The tilt body is the knuckle of a welding robot's wrist. It swings ±115° in a fork and carries the tool spindle's housing.

Take the point where bend axis and spindle axis cross as datum. Along the bend axis the fork leaves ±22.5 mm, with a radius of 40.5. On each side a lip seal, 70 x 78 x 5, lies from 22.5 to 27.5. On one side a gear wheel bears at 27.5, with a 34 mm spigot 4 long and four M4 screws on a 54 mm circle. On the other, a 20 x 32 x 7 bearing ends at 27.5.

The spindle housing has a 44 mm collar that seats 33 mm from the datum, a 37 mm spigot and an M36 x 1.5 thread. Two mitre gears, 32 mm across, meet inside and enter along both axes. A brake stop gives 40 N m. Spatter hits the outside. 1,000 a year.

Both seals must run on the body itself, so I choose C45 steel, which grinds well and stands spatter. Nearly all of it is round about the bend axis and can be turned.

The drum is 80 mm across and 44 wide, which leaves 0.5 mm all round in the fork. A 70 mm trunnion on each side is the seal's track, with a small cone at its end to lead the lip on. A 34 mm bore passes the first mitre gear and centres the wheel's spigot. It narrows to 29 before the 32 mm bearing seat, to give the bearing a shoulder.

Four M4 at about 4 kN each hold 4 x 4 x 0.12 x 27 = 52 N m by friction, against 40.

For the spindle I mill a flat 33 mm from the axis. At that depth the drum is 45 mm wide, just enough for the 44 mm collar, and the seal tracks stay whole. Pilot, thread and a 34.5 mm room for the second gear follow from there.

The model, in CadQuery:

```python
"""Tilt body."""

import math
import cadquery as cq

LEAD = 0.5
PITCH = {4: 0.7}


def polar(r, angle, x=0, y=0):
    return x + r * math.cos(math.radians(angle)), y + r * math.sin(math.radians(angle))


def ring_of(r, count, start=0, x=0, y=0):
    return [polar(r, start + 360 * k / count, x, y) for k in range(count)]


def sync_mark(r, z):
    """One of two dots that stand in line when an axis is at zero, where its turn counter is set"""
    tip = r - 1.5 - 1.5 * math.tan(math.radians(31))
    return (
        cq.Workplane("XY", origin=(0, 0, z))
        .polyline([(0, r + 1), (1.5, r + 1), (1.5, r - 1.5), (0, tip)])
        .close()
        .revolve(360, (0, 0, 0), (0, 1, 0))
    )


DRUM_R = 40
DRUM_HALF = 22
TILT_SEAL, FORK_HALF = (70, 78, 5), DRUM_HALF + 0.5  # a lip seal on each trunnion and a wall behind the drum close the gear rooms
TRUNNION_END = FORK_HALF + TILT_SEAL[2]
HUB_BEARING = (20, 32, 7)
NOSE_SEAT = 33
HUB_SEAT = TRUNNION_END - HUB_BEARING[2]
BEND_SCREWS = ring_of(27, 4, 45)

SEAL_R = TILT_SEAL[0] / 2
BEARING_R = HUB_BEARING[1] / 2

# (radius, height) along the outside, then back down the bore
outside = [
    (SEAL_R - 0.6, -TRUNNION_END),
    (SEAL_R, 1.1 - TRUNNION_END),
    (SEAL_R, -DRUM_HALF),
    (DRUM_R - LEAD, -DRUM_HALF),
    (DRUM_R, LEAD - DRUM_HALF),
    (DRUM_R, DRUM_HALF - LEAD),
    (DRUM_R - LEAD, DRUM_HALF),
    (SEAL_R, DRUM_HALF),
    (SEAL_R, TRUNNION_END - 1.1),
    (SEAL_R - 0.6, TRUNNION_END),
]
bore = [
    (BEARING_R + LEAD, TRUNNION_END),
    (BEARING_R, TRUNNION_END - LEAD),
    (BEARING_R, HUB_SEAT),
    (14.5 + LEAD, HUB_SEAT),
    (14.5, HUB_SEAT - LEAD),
    (14.5, 18 + LEAD),
    (14.5 + LEAD, 18),
    (17, 18),
    (17, LEAD - TRUNNION_END),
    (17 + LEAD, -TRUNNION_END),
]
body = cq.Workplane("XZ").polyline(outside + bore).close().revolve(360, (0, 0, 0), (0, 1, 0))

# nose seat
nose_seat = (
    cq.Workplane(cq.Plane(origin=(-NOSE_SEAT, 0, 0), xDir=(0, 0, 1), normal=(-1, 0, 0)))
    .rect(2 * FORK_HALF, 64)
    .extrude(DRUM_R - NOSE_SEAT + 1)
    .edges("|X")
    .fillet(8.5)
)
body = body.cut(nose_seat)

# nose pilot, nose thread and mitre room
thread_start = 3 - NOSE_SEAT
nose_bore = (
    cq.Workplane("XY")
    .polyline([
        (-NOSE_SEAT - 1, 0),
        (-NOSE_SEAT - 1, 18.5 + LEAD),
        (-NOSE_SEAT, 18.5 + LEAD),
        (-NOSE_SEAT + LEAD, 18.5),
        (thread_start, 18.5),
        (thread_start, 18),
        (thread_start + 10, 18),
        (thread_start + 10, 17.25),
        (thread_start + 24, 17.25),
        (thread_start + 24, 0),
    ])
    .close()
    .revolve(360, (0, 0, 0), (1, 0, 0))
)
body = body.cut(nose_bore)

# wheel threads
drill_r = 3.3 / 2
drill_depth = 9 + 3 * PITCH[4]
wheel_thread = (
    cq.Workplane("XZ")
    .polyline([
        (0, -1),
        (2, -1),
        (2, 9),
        (drill_r, 9),
        (drill_r, drill_depth),
        (0, drill_depth + drill_r * math.tan(math.radians(20))),
    ])
    .close()
    .revolve(360, (0, 0, 0), (0, 1, 0))
)
for x, y in BEND_SCREWS:
    body = body.cut(wheel_thread.translate((x, y, -TRUNNION_END)))

body = body.cut(sync_mark(DRUM_R, DRUM_HALF - 4))

result = body
```
